Nitrogen enters a storage chamber from a valve high on its right wall. This cover hides the valve and spreads the gas, so that no strong jet hits the goods.

Distances are from the wall, down from the roof, and back from the door's face.
- Valve, hose and fittings fill up to 46 mm from the wall, 37 to 141 mm down, 180 to 350 mm back.
- A cable nut, 18 mm wide, hangs 7 mm below the roof, 33 mm from the wall and 190 mm back. The cover is pushed on from the chamber side, past it.
- Fixing: two M4 threads in a bracket face 52.8 mm from the wall, 120 mm down, 225 and 245 mm back.
- Free room: 124 to 381 mm back, and 155 mm down.
- Flow up to 60 L/min; wiped clean, no paint.
- 300 a year.

The cover has to slide toward the wall past a nut under the roof, so a closed box won't go on. I leave out its top wall; the roof, 0.5 mm above, closes it well enough, since it need not be tight.

It is 304 sheet of 1.21 mm, laser-cut and folded to a tray 220 mm long, 148 mm high and 54 mm deep. That encloses valve and hose and puts the front sheet on the bracket's face, where two M4 screws in 5 mm holes hold it.

Forty holes of 3 mm, ten by four at 18 mm pitch, have 283 mm² together. At 60 L/min the gas leaves them at no more than 3.5 m/s, less what escapes at the open seams. The holes are wider than the sheet is thick, so they cut cleanly. The fixing holes lie below the grid.

The part in CadQuery (millimetres):

```python
"""Diffuser. A box over the valve, against the wall and just under the roof; the gas leaves by forty jets and by its open seams.

The origin is the middle of the front sheet's outer face; x runs back from the doors, y up and z toward the wall.
The front sheet is the tray's floor. ROOF_Z, VALVE_Z and BOX_Z are heights above the ground.
"""

import cadquery as cq

H = 1890
T = 1.21
CAP_H = 44
FLANGE = 18
SEAM = 0.5
TOP = H - CAP_H
ROOF_Z = TOP - FLANGE
VALVE_Y = 235
VALVE_Z = 1705
VALVE_H = 26
VALVE_BOLTS = 20
BOX_Y, BOX_W, BOX_H, BOX_D, JET_D, JET_PITCH, JETS = 255, 220, 148, 54, 3, 18, (10, 4)
BRACKET_SCREW = 16
BOX_Z = ROOF_Z - SEAM - BOX_H / 2
BOX_SCREWS = [(VALVE_Y + y, VALVE_Z - VALVE_H / 2 + BRACKET_SCREW) for y in (-VALVE_BOLTS / 2, VALVE_BOLTS / 2)]

BEND = 2 * T  # outer radius of a bend
GAP = T + 0.2  # from the outside of one wall to the end of the next
ON_FLOOR = (True, True, False)


def side_walls():
    """The floor with the walls at -x and +x, which close the corners above the bends."""
    length = BOX_H - BEND
    inside = (
        cq.Workplane(origin=(0, BEND / 2, T))
        .box(BOX_W - 2 * T, length, BOX_D, centered=ON_FLOOR)
        .edges("|Y and <Z")
        .fillet(T)
    )
    sheet = (
        cq.Workplane(origin=(0, BEND / 2, 0))
        .box(BOX_W, length, BOX_D, centered=ON_FLOOR)
        .edges("|Y and <Z")
        .fillet(BEND)
        .cut(inside)
    )
    walls = (
        cq.Workplane(origin=(0, GAP / 2, BEND))
        .pushPoints([(-(BOX_W - T) / 2, 0), ((BOX_W - T) / 2, 0)])
        .box(T, BOX_H - GAP, BOX_D - BEND, centered=ON_FLOOR)
    )
    return sheet.union(walls)


def end_wall():
    """The floor with the wall at -y; there is none at +y."""
    width = BOX_W - 2 * BEND
    inside = (
        cq.Workplane(origin=(0, T, T))
        .box(width, BOX_H, BOX_D, centered=ON_FLOOR)
        .edges("|X and <Y and <Z")
        .fillet(T)
    )
    sheet = (
        cq.Workplane()
        .box(width, BOX_H, BOX_D, centered=ON_FLOOR)
        .edges("|X and <Y and <Z")
        .fillet(BEND)
        .cut(inside)
    )
    wall = cq.Workplane(origin=(0, -(BOX_H - T) / 2, BEND)).box(
        BOX_W - 2 * GAP, T, BOX_D - BEND, centered=ON_FLOOR
    )
    return sheet.union(wall)


jets = cq.Workplane().rarray(JET_PITCH, JET_PITCH, *JETS).circle(JET_D / 2).extrude(T)
screws = (
    cq.Workplane()
    .pushPoints([(y - BOX_Y, z - BOX_Z) for y, z in BOX_SCREWS])
    .circle(5 / 2)
    .extrude(T)
)

result = side_walls().union(end_wall()).cut(jets).cut(screws)
```
